We need the upright of a triangular frame that hangs a solar panel outside a balcony. Datum: bottom pivot and outer side face.

- Pivots: M8 bolts at 0 and 866 mm. The strut laps the outer side at the bottom, and its lower flange passes 17 mm below the pivot. The arm is an angle: its 3 mm plate laps the inner side at the top, with the free edge toward the back. That edge swings within 16 mm of the pivot, and the arm folds along the upright.
- Handrail, 51 mm at most: a U-bolt with M8 legs 60 mm apart clamps it to the back, centred somewhere between 105 and 185 mm below the top pivot. Its nuts, 17.9 mm across, pull 1.9 kN each and must clear the arm.
- Crossbar: one M8 bolt through the back, with a choice of heights from 50 to 170 mm.

Snow puts 800 N down and 280 N outward on the top pivot. Outdoors; 20,000 a year.

Two faces are needed, a side for the pivots and a back for the handrail, so this is an angle. At 20,000 a year a die pays: 6061-T6, extruded, sawn to 890 mm, routed, drilled and anodised black.

The side flange is 3 mm thick. The back flange is 6 mm, because the U-bolt's nuts bend it over the handrail; at 3 mm it would have a quarter of the resistance. Its inner face is 17 mm from the pivots, clear of the arm's 16 mm swing.

Three 28 x 9 mm slots at each end, at 60 mm pitch, give the choice of heights and let both legs bear together. They lie 16 mm from the outer side. The nuts then clear the arm's plate by 1 mm and pull close to the side flange, which supports them.

About the handrail's centre, 280 N at 185 mm and 800 N at 49 mm add up to 91 N m, at most 100 MPa at a slot. The ends stop 12 mm past the pivots, above the strut's flange, and the free corners are rounded to 8 mm.

The part in CadQuery (millimetres):

```python
"""Upright, lying along x: bottom pivot at the origin, top toward +x, outer side at y = 0, back toward -z."""

from math import cos, radians
import cadquery as cq

TILT = 30  # arm from upright, fixed by the strut
ARM_SPAN = 1000  # spans are between pivots
UPRIGHT_SPAN = ARM_SPAN * cos(radians(TILT))
LEG = 35
WALL = 3
RAILING_FLANGE = 6  # the upright's, which the U-bolt's nuts bend over the handrail
ROOT_R = 1
EDGE_R = 0.5  # all other corners of the extrusions
GAUGE = 20  # heel to pivot on arm and strut: a free edge then turns inside its neighbour's flange
END = 12  # pivot to sawn end
CORNER_R = 8
HOLE_D = 9  # M8 clearance, ISO 273 medium; also the width of all slots
SLOT_L = 28
SLOT_COUNT = 3  # at each end
UPRIGHT_SLOT_LOW, UPRIGHT_SLOT_HIGH = 50, 85  # the first from the bottom pivot and from the top one
UPRIGHT_SLOT_Y = 16  # near the side flange, which takes the U-bolt's pull; the arm just passes its nuts
M8 = 8
HANDRAIL_MAX = 51
U_PITCH = HANDRAIL_MAX + M8 + 1  # the largest handrail passes between the threads; the upright's slots have this pitch, so both legs bear


def slot_places(span, first, last, pitch, y):
    """A row from each pivot."""
    return sorted((x, y) for k in range(SLOT_COUNT) for x in (first + k * pitch, span - last - k * pitch))


UPRIGHT_SLOTS = slot_places(UPRIGHT_SPAN, UPRIGHT_SLOT_LOW, UPRIGHT_SLOT_HIGH, U_PITCH, UPRIGHT_SLOT_Y)

INSIDE = WALL - GAUGE  # the inner face of an angle's second flange; the pivots lie at z = 0

span = UPRIGHT_SPAN
slots = UPRIGHT_SLOTS
flange = RAILING_FLANGE

length = span + 2 * END
heel = INSIDE - flange

part = (
    cq.Workplane("YZ", origin=(-END, 0, 0))
    .polyline([(0, heel), (LEG, heel), (LEG, INSIDE),
               (WALL, INSIDE), (WALL, heel + LEG), (0, heel + LEG)])
    .close()
    .extrude(length)
    .edges("|X and (<Y or >Y or >Z)")
    .fillet(EDGE_R)
    .edges(cq.selectors.NearestToPointSelector((span / 2, WALL, INSIDE)))
    .fillet(ROOT_R)
)

# the side flange: rounded free corners and bolt holes
side_outline = (
    cq.Workplane("XZ", origin=(span / 2, 0, heel))
    .rect(length, 2 * LEG)
    .extrude(2 * LEG, both=True)
    .edges("|Y")
    .fillet(CORNER_R)
)
bolt_holes = (
    cq.Workplane("XZ")
    .pushPoints([(0, 0), (span, 0)])
    .circle(HOLE_D / 2)
    .extrude(LEG, both=True)
)
part = part.intersect(side_outline).cut(bolt_holes)

# the second flange: rounded free corners and slots
second_outline = (
    cq.Workplane("XY", origin=(span / 2, 0, 0))
    .rect(length, 2 * LEG)
    .extrude(2 * LEG, both=True)
    .edges("|Z")
    .fillet(CORNER_R)
)
slot_cuts = (
    cq.Workplane("XY")
    .pushPoints(slots)
    .slot2D(SLOT_L, HOLE_D)
    .extrude(2 * LEG, both=True)
)
part = part.intersect(second_outline).cut(slot_cuts)

result = part
```
